In transit and storage, a motor's power connector needs cover against dirt and knocks, which a fitter takes off by hand with less than 20 N. Measured down from the open end of its barrel, a 31.75 mm thread runs to 14.8 mm, a neck 30.35 mm across follows, and the square base lies at 19 mm, where four screw heads 4.65 mm across and 2.9 mm high stand 20.8 mm from the axis. Each of 3,000 motors a year has one.

A cap that screws on would be slow to fit and remove, so this one pushes over the thread and snaps behind it. LDPE is soft enough for that and moulds cheaply in one shot.

The skirt is 16.7 mm long and reaches past the thread to the neck. Three nubs inside it, 3 mm wide, reach 0.32 mm inside the thread's diameter. Between them the skirt is free to bend, so it goes slightly three-cornered instead of stretching. A 35 degree lead eases it on, and a gentle 20 degree return lets it off; I estimate a pull of 5 to 15 N, still to be tested.

Walls and top are 1.2 mm. The skirt's mouth is about 34.7 mm across and passes inside the screw heads by 1 mm. A 37 mm brim at the top gives the fingers an edge. Draft is 0.8 degrees.

The part in CadQuery (millimetres):

```python
"""Power cap. z = 0 is the underside of its top."""

import math
import cadquery as cq

LEAD_IN = 0.5
EDGE_BREAK = 0.3
POWER = dict(thick=2.2, barrel=31.75, cap=21.2, brim=37, wall=1.2)
NECK_HIGH = 4.2
STUD_ANGLES = (90, 210, 330)
CAP_TOP, CAP_BRIM, CAP_RIM_HIGH, CAP_DRAFT = 1.2, 1, 4.5, 0.8
CAP_PLAY, CAP_FILLET = 0.05, 0.4
NUB_DEEP, NUB_WIDE, NUB_LAND, NUB_RETURN, NUB_LEAD = 0.32, 3, 0.2, 20, 35


def slope(angle):
    return math.tan(math.radians(angle))


def cap_skirt(shell):
    return shell["cap"] - CAP_RIM_HIGH


def cap_hollow(shell):
    # three nubs catch behind the thread. The skirt bends over them without stretching, so a light pull takes it off
    skirt, edge = cap_skirt(shell), shell["barrel"] / 2
    catch = shell["thick"] + NECK_HIGH - shell["cap"] - 2 * CAP_PLAY
    crest, root = catch - NUB_DEEP / slope(NUB_RETURN), NUB_DEEP + LEAD_IN
    nub = (
        cq.Workplane("XZ")
        .polyline([
            (edge + LEAD_IN, crest + root / slope(NUB_RETURN)),
            (edge - NUB_DEEP, crest),
            (edge - NUB_DEEP, crest - NUB_LAND),
            (edge + LEAD_IN, crest - NUB_LAND - root / slope(NUB_LEAD)),
        ])
        .close()
        .extrude(NUB_WIDE / 2, both=True)
    )
    # the skirt's inside widens toward its mouth
    r = edge + CAP_PLAY
    cone = cq.Solid.makeCone(r + skirt * slope(CAP_DRAFT), r, skirt, cq.Vector(0, 0, -skirt))
    hollow = cq.Workplane(obj=cone).faces(">Z").edges().fillet(CAP_FILLET)
    for angle in STUD_ANGLES:
        hollow = hollow.cut(nub.rotate((0, 0, 0), (0, 0, 1), angle))
    return hollow


shell = POWER

brim, barrel, skirt = shell["brim"] / 2, shell["barrel"] / 2, cap_skirt(shell)

# the skirt's outside meets the sloping underside of the brim at (corner_r, corner_z)
draft = slope(CAP_DRAFT)
underside = (CAP_TOP - CAP_BRIM) / (brim - barrel)
outside = barrel + CAP_PLAY + shell["wall"] + LEAD_IN * draft  # radius at z = 0
corner_r = (outside + underside * draft * barrel) / (1 + underside * draft)
corner_z = (corner_r - barrel) * underside

cap = (
    cq.Workplane("XZ")
    .polyline([
        (0, -skirt),
        (outside + skirt * draft, -skirt),
        (corner_r, corner_z),
        (brim, CAP_TOP - CAP_BRIM),
        (brim, CAP_TOP - EDGE_BREAK),
        (brim - EDGE_BREAK, CAP_TOP),
        (0, CAP_TOP),
    ])
    .close()
    .revolve(360, (0, 0), (0, 1))
    .edges(cq.selectors.BoxSelector((-1, -1, corner_z - 0.05), (1, 1, corner_z + 0.05)))
    .fillet(CAP_FILLET)
)

result = cap.cut(cap_hollow(shell))
```
